Please design the lever for a robot's left shoulder. Two of them, one on each face of a 20 mm square aluminium block, carry the arm's sideways pivot and take the pull of the actuator that raises the arm.

Origin at that pivot, x outboard, y up:
- the arm turns on an 8 mm pin at (0, 0);
- the actuator's upper end turns on an 8 mm pin at (26.9, 26.9), a lever of 38 mm;
- the block lies inboard, and takes two 6 mm fitted bolts at x = -28 and x = -46.

The actuator gives 650 N either way, so the pair has to pass up to 650 × 0.038 = 24.7 N m into the block. The arm swings from 15 to 75 degrees. Indoors, two a year.

All four holes lie in one plane, so this is a flat plate: 3 mm S235, laser-cut, then zinc plated.

The two bolts are only 18 mm apart and must carry the whole torque as a couple. 24.7 N m / 0.018 m is 1,370 N, or 686 N a plate, which bears on 6 × 3 mm with 38 MPa, or 57 MPa on the nut's side, where the bolt's shoulder ends 1 mm short. Bolts with clearance would let the arm rattle under that reversing load. The bolt holes are therefore reamed to 6 mm, together with the block.

I draw the outline taut round radii of 11 mm at the pivot, 8.5 mm at the actuator's pin and 9 mm at the far bolt. The straight upper edge fills the corner between pin and block, and makes the plate about 26 mm deep at the nearer bolt. Half the torque bends it there with some 40 MPa, so 3 mm is enough. Both pin holes are reamed to 8 mm.

The model, in CadQuery:

```python
"""Shoulder lever."""

import math
import cadquery as cq

CHEEK = 3
PIN = 8
FIT_D = 6  # fitted bolts locate the cheeks and carry their torque; their holes are reamed together, with the pivot in place
ROLL_EAR = (38, 45)
SHOULDER_BOLTS = (28, 46)


def polar(r, angle):
    return r * math.cos(math.radians(angle)), r * math.sin(math.radians(angle))


def hull(*circles):
    """The taut outline round circles (x, y, radius), given anticlockwise; a negative radius is an inside corner."""
    corners = []
    for (x0, y0, r0), (x1, y1, r1) in zip(circles, circles[1:] + circles[:1]):
        out = math.degrees(math.atan2(y1 - y0, x1 - x0) - math.acos((r0 - r1) / math.hypot(x1 - x0, y1 - y0)))
        for x, y, r in ((x0, y0, r0), (x1, y1, r1)):
            dx, dy = polar(r, out)
            corners.append((x + dx, y + dy))
    outline = cq.Workplane("XY").moveTo(*corners[0])
    for k in range(len(circles)):
        outline = outline.lineTo(*corners[2 * k + 1])
        outline = outline.tangentArcPoint(corners[(2 * k + 2) % len(corners)], relative=False)
    return outline.close()


SHOULDER_HOLES = [(-at, 0) for at in SHOULDER_BOLTS]


def make_shoulder_lever():
    ear = polar(*ROLL_EAR)
    return (
        hull((0, 0, 11), (*ear, 8.5), (-SHOULDER_BOLTS[1], 0, 9))
        .pushPoints([(0, 0), ear])
        .circle(PIN / 2)
        .pushPoints(SHOULDER_HOLES)
        .circle(FIT_D / 2)
        .extrude(CHEEK)
    )


result = make_shoulder_lever()
```
